This part closes a bearing housing from below and clamps the outer rings of two angular-contact bearings, on the vertical screw of a testing machine. Measured from the housing's lower face, the rings' underside lies nominally 5 mm up inside a 47 mm bore, but the pair's width varies from set to set; the rings must be nipped by 0.01 to 0.03 mm. The housing's flange is 78 mm across, with six M5 threads, 12 deep, on a 66 mm circle. A 32 mm locknut turns on the axis from 2 to 8 mm below the face, and a pulley with a 40 mm hub turns from 13 mm below, its toothed rim from 16 mm. If the crosshead stalls against its upper buffers, it pushes the screw down with 9.6 kN. 200 are made each year.

What matters here is that the rings get their nip and nothing else. Six M5 at 6 N m pull with roughly 6 kN each, 36 kN in all, and a cap that stood off the housing would put all of it on the rings. So the flange seats metal to metal, and a spigot reaches up to the rings. It is turned long, then ground to the measured depth of its own bearing pair plus the nip; nominally it stands 5.02 mm proud.

I turn it from C45, spigot and flange in one chucking so that their faces are parallel. The spigot is 46.8 mm outside and 40 inside, which touches only the outer ring. The 34 mm bore clears the locknut by 1 mm all round. The flange is 6 mm thick, so the 5 mm screw heads end 11 mm down, 5 mm above the pulley's rim. The nip, which I estimate at up to 20 kN, and a stall of 9.6 kN together stay below the screws' 36 kN.

The part in OpenSCAD (millimetres):

```openscad
// Bearing cap, as it is mounted. z = 0 is its underside; the housing's lower face lies at z = CAP_T.

$fn = 96;

CLEAR = 5.5;  // M5
EDGE = 0.5;
BASE_Z = 55;
BASE_H = 210;
DECK_T = 10;
UNDER_DECK = BASE_Z + BASE_H;
DECK_Z = UNDER_DECK + DECK_T;
SHOULDER_Z = DECK_Z + 28;
// 7204, back to back
THRUST_D = 47;
THRUST_W = 14;
SPACER_L = 7;
THRUST_Z = SHOULDER_Z - SPACER_L - 2 * THRUST_W;
HOUSING_FLANGE_D = 78;
HOUSING_FLANGE_T = 12;
HOUSING_CIRCLE = 66;
CAP_T = 6;
RING_SHOULDER_D = 40;
CAP_BORE = 34;
CAP_NIP = 0.02;  // the cap seats on the housing; its spigot is ground to suit the pair, and nips the outer rings by 0.01 to 0.03
CAP_ANGLES = [0:60:300];
CAP_Z = DECK_Z - HOUSING_FLANGE_T - CAP_T;
eps = 0.01;

module holes(circle_d, angles, d, depth) {
    for (a = angles)
        rotate([0, 0, a])
            translate([circle_d / 2, 0, -eps])
                cylinder(d = d, h = depth + 2 * eps);
}

flange = HOUSING_FLANGE_D / 2;
spigot = THRUST_D / 2 - 0.1;
top = THRUST_Z + CAP_NIP - CAP_Z;

// the screws' preload goes from the flange straight into the housing; only the nip passes through the outer rings
difference() {
    rotate_extrude()
        polygon([
            [CAP_BORE / 2, 0],
            [flange - EDGE, 0],
            [flange, EDGE],
            [flange, CAP_T],
            [spigot, CAP_T],
            [spigot, top - EDGE],
            [spigot - EDGE, top],
            [RING_SHOULDER_D / 2, top],
            [RING_SHOULDER_D / 2, CAP_T],
            [CAP_BORE / 2, CAP_T]
        ]);
    holes(HOUSING_CIRCLE, CAP_ANGLES, CLEAR, CAP_T);
}
```
